Between the upper and lower doors of a delivery robot runs a gap that shows the door mechanism. Design the fixed trim that closes it across the front, 3,000 a year.

From the floor at the robot's centre (y rearward), the lower doors end at z 591 and the upper ones start at z 616. Their faces follow a plan 456 × 546 mm with 110 mm corners and ends bowed at R1100. Soft side lips end at y −203. A 3 mm plate with its top at z 580.1 offers 4 mm holes for 3.5 mm thread-forming screws from below, at (±20, −254) and (±100, −250). Hexagon standoffs, 7 mm across flats, rise from this plate to a deck 40 mm above it, at (±40, −240) and (±106, −206). Door arms sweep below z 586 and above z 614.8. Rod eyes 18 mm across swing forward to (±166, −203), the upper ones at z 607 to 613. The trim carries no load but knocks from luggage.

The visible gap is 25 mm high, and doors move above and below it. I make the band 19 mm high, from z 594 to 613, which leaves 3 mm to each door and keeps it under the upper arms. It stops at y −204, 1 mm from the side lips.

It is one black ABS moulding with a 3 mm wall, drawn upward with 1 degree of draft on its face and about 0.6 on the bosses. The two end faces lean 1 degree too, from y −204 at their foot: upright, they would scrape along the mould over their whole 19 mm as the band leaves it. This makes the band 0.3 mm shorter there at its top, where the gap to the side lips grows to 1.3 mm. A strip this low and long would twist, so its top turns inward as a flange 25 mm wide from the outer face. At the sides that flange still ends ahead of the swinging rod eyes, and in the middle it stops 3 mm ahead of the standoffs at (±40, −240).

Four cored bosses, 7 mm across, hang from the flange down to the plate, about 30 mm long. They pass below the band's lower edge, so the face itself need not reach the plate. The screws enter from below, and none shows from outside.

CAD program (build123d, mm):

```python
"""Dark band."""

import math
from build123d import *

UP = (0, 0, 1)
FAR = 1200  # beyond any piece


def pair(x, y):
    return [(x, y), (-x, y)]


PLATE = 3.04
WALL, DRAFT = 3, 1  # mouldings
SLOPE = math.tan(math.radians(DRAFT))
BOSS_D = 7
BOSS_PILOT = 2.9
HALF_W, HALF_D = 228, 273
CORNER_R, END_R, SIDE_R = 110, 1100, 4000
SEAM = 1
SLOT_H = 30
SHELL_EDGE = 203
BAND_Z = (594, 613)
BAND_FLANGE, BAND_SCREWS = 25, pair(20, -254) + pair(100, -250)
FLOOR_Z = 36
FLOOR_TOP = FLOOR_Z + PLATE
PILLAR_L = 195
BASE_TOP = FLOOR_TOP + PILLAR_L
POST = (10, 25, 660)
HANGER_L = 40  # standoffs between the plate that the band is screwed to and the deck above
ROOM = (POST[2] - HANGER_L - 2 * PLATE) / 2  # from a bay's deck to the plate over it
FLOORS = {"lower": BASE_TOP + SLOT_H + 2 * PLATE}
FLOORS["upper"] = FLOORS["lower"] + POST[2] - ROOM
DRIVE_PLATE_Z, HEAD_DECK_Z = (floor + ROOM for floor in FLOORS.values())


def at(x, y, z, way=UP):
    """A place whose z axis points the given way."""
    return Location(Plane((x, y, z), x_dir=(0, 0, -way[0]) if way[0] else (1, 0, 0), z_dir=way))


def spots(points, z, way=UP):
    return [at(x, y, z, way) for x, y in points]


def zone(x=(-FAR, FAR), y=(-FAR, FAR), z=(-FAR, FAR)):
    """A box between limits, to trim with."""
    return Solid.make_box(x[1] - x[0], y[1] - y[0], z[1] - z[0], Plane((x[0], y[0], z[0])))


def rounded(half_w, front, rear, corner_r, inset=0):
    """Eight tangent arcs: two ends, two sides and four corners."""
    side, radius, quarters = Vector(half_w - SIDE_R, 0), corner_r - inset, []
    for way, depth in ((-1, front), (1, rear)):
        end = Vector(0, depth - END_R)
        a, b, span = SIDE_R - corner_r, END_R - corner_r, (end - side).length
        turn = math.degrees(math.acos((a * a + span * span - b * b) / (2 * a * span)))
        centre = side + (end - side).normalized().rotate(Axis.Z, turn) * a
        u, v = (centre - side).normalized(), (centre - end).normalized()
        points = [centre + w.normalized() * radius for w in (u, u + v, v)] + [Vector(0, depth - inset)]
        quarters.append([Vector(p.X, way * p.Y) for p in points])
    right = [*quarters[0][::-1], Vector(half_w - inset, 0), *quarters[1]]
    ring = right[1:] + [Vector(-p.X, p.Y) for p in right[-2::-1]] + right[1:2]
    return Wire([Edge.make_three_point_arc(*ring[k:k + 3]) for k in range(0, 16, 2)])


def outline(inset=0, z=0, setback=0):
    return rounded(HALF_W, HALF_D - setback, HALF_D, CORNER_R, inset).moved(Pos(0, 0, z))


def upright(inset, z0, z1):
    return Solid.extrude(Face(outline(inset, z0)), (0, 0, z1 - z0))


def flared(*rows):
    """The plan through rows of (inset, z), straight from each to the next."""
    return Solid.make_loft([outline(*row) for row in rows], ruled=True)


def peg(place, d, length):
    """A drafted round that stands on its small end."""
    return Solid.make_cone(d / 2, d / 2 + length * SLOPE * 0.6, length, Plane(place))


def pilot(place, length, d=BOSS_PILOT):
    """A drafted hole, from its mouth."""
    return Solid.make_cone(d / 2, d / 2 - length * SLOPE * 0.55, length, Plane(place))


def boss(place, length, d=BOSS_D, hole=BOSS_PILOT):
    """A cored boss, from its free end toward the wall."""
    return peg(place, d, length).cut(pilot(place, length, hole))


def band_body(inset):
    low, top = BAND_Z[0], BAND_Z[1] - inset
    return flared((inset, low), (inset + (top - low) * SLOPE, top))


top, seat = BAND_Z[1], DRIVE_PLATE_Z + PLATE
with BuildPart() as band:
    add(band_body(0))
    add(band_body(WALL), mode=Mode.SUBTRACT)
    add(upright(BAND_FLANGE, top - WALL - 1, top + 1), mode=Mode.SUBTRACT)
    ends = Pos(0, -SHELL_EDGE - SEAM, BAND_Z[0]) * Rot(DRAFT, 0, 0)  # the end faces lean forward for the draw
    add(zone(y=(-FAR, 0)).moved(ends), mode=Mode.INTERSECT)
    add([boss(place, top - WALL - seat) for place in spots(BAND_SCREWS, seat)])

result = band.part
```
